Each leg of a pallet truck ends in a pair of load rollers that rock together by 5° either way, and this pin is their pivot. From the leg's middle, two fixed cheeks stand at 55 to 67 mm on each side, with reamed holes of 20.02 mm. Inside them, at 41.8 to 53.8 mm, sit two rockers with PTFE-lined wrapped bushes of 20 mm bore, which call for an f7 shaft.

The pair carries 7 kN, with shocks from floor joints. The rollers turn just ahead of and behind the pin, 18 mm from its axis. A fork comes down over the cheeks, so nothing may stand out from them. Water and dirt get in. Yearly need: 400.

The bushes set the diameter and the finish. The pin is turned from C45 over its whole length in one go against the tailstock, so both bearing places are in line. It is 19.96 mm thick, within f7, and leaves 8 mm to the rollers.

Each side passes 3.5 kN from rocker to cheek over 13.2 mm. That bends the pin with 46 N·m, or 59 MPa, which leaves room for shocks. The bushes see 3.5 kN on 20 × 12 mm, about 15 MPa.

At 134 mm the pin ends flush with the cheeks' outer faces. It has no head, groove or shoulder, so it goes in from either side, and set screws in the cheeks hold it. Chamfers of 1 mm lead it through the bushes without cutting their lining. The small cone in one end is the tailstock's centre. Blackening adds no thickness, but keeps rust off only while it holds oil, so the pin is oiled as it goes in and at each service.

The part in FreeCAD (millimetres):

```python
"""Rocker pin."""

import FreeCAD as App
import Part
from FreeCAD import Vector

LEG_W = 110
CHEEK_T = 12
AXLE_D = 20
BUSH_FIT = 0.04                 # a pin is so much under the size of its wrapped bush: f7, as ISO 3547 asks


def turned(profile):
    """Revolves corners (diameter, z) or (diameter, z, chamfer) about z."""
    points = [Vector(d / 2, 0, z) for d, z, *_ in profile]
    corners = []
    for k, (_, _, *edge) in enumerate(profile):
        here, beside = points[k], (points[k - 1], points[(k + 1) % len(points)])
        corners += [here + (p - here).normalize() * edge[0] for p in beside] if edge else [here]
    face = Part.Face(Part.makePolygon(corners + corners[:1]))
    return face.revolve(Vector(0, 0, 0), Vector(0, 0, 1), 360)


def make_rocker_pin():
    end, d = LEG_W / 2 + CHEEK_T, AXLE_D - BUSH_FIT
    return turned([(0, -end), (d, -end, 1), (d, end, 1), (3.5, end), (0, end - 3)])


result = make_rocker_pin()
Part.show(result)
```
